A 28 mm cable harness climbs a robot's arm through five cast eyes, each a plain round hole of 60 mm, 20 mm long. We need something that holds the harness in the middle of each eye, so that it neither slides nor rubs on the iron, and its weight stays off the plugs.

The harness arrives with its plugs fitted. The leading one is 56 mm across and goes through the empty eyes first, so the holder has to go on afterwards, from the side. The arm moves all day, in dust and occasional wash water. Fitters work with little space and should need no tools. That makes 1000 a year.

Since the plug is twice as thick as the cable, a closed ring cannot be threaded on. A rubber disc with one slit from its hole to its rim can: it is opened, laid round the harness and pushed into the eye.

The disc is 63 mm across for a 60 mm eye. That squeeze shuts the 0.8 mm slit, grips the harness in its 28 mm hole and holds the disc in place by friction, without screws or tools. It is 12 mm thick, so it sits wholly within the eye's 20.

EPDM stands water and constant small movement. As the shape is flat, it is cut from sheet by water jet, slit included, and needs no mould. A laser would char rubber this thick.

The part in FreeCAD (millimetres):

```python
"""Harness clamp grommet."""

import math

import FreeCAD as App
import Part
from FreeCAD import Vector

ARM_HARNESS = 28
HARNESS_EYE = (60, 78, 20)  # bore, outside and height of the cast eyes that hold the arm harness; its straight plug passes through them
GROMMET_THICK, GROMMET_OVER, GROMMET_SLIT = 12, 3, 0.8  # each is cut larger than its hole, so that it shuts its slits and grips the leads

rim = (HARNESS_EYE[0] + GROMMET_OVER) / 2
lead = ARM_HARNESS / 2
x = GROMMET_SLIT / 2

# Heights at which the slit's sides meet the rim and the lead's hole
y_rim = math.sqrt(rim**2 - x**2)
y_lead = math.sqrt(lead**2 - x**2)

profile = Part.Wire([
    Part.Arc(Vector(-x, y_rim, 0), Vector(0, -rim, 0), Vector(x, y_rim, 0)).toShape(),
    Part.LineSegment(Vector(x, y_rim, 0), Vector(x, y_lead, 0)).toShape(),
    Part.Arc(Vector(x, y_lead, 0), Vector(0, -lead, 0), Vector(-x, y_lead, 0)).toShape(),
    Part.LineSegment(Vector(-x, y_lead, 0), Vector(-x, y_rim, 0)).toShape(),
])
plug = Part.Face(profile).extrude(Vector(0, 0, GROMMET_THICK))

result = plug
Part.show(result)
```
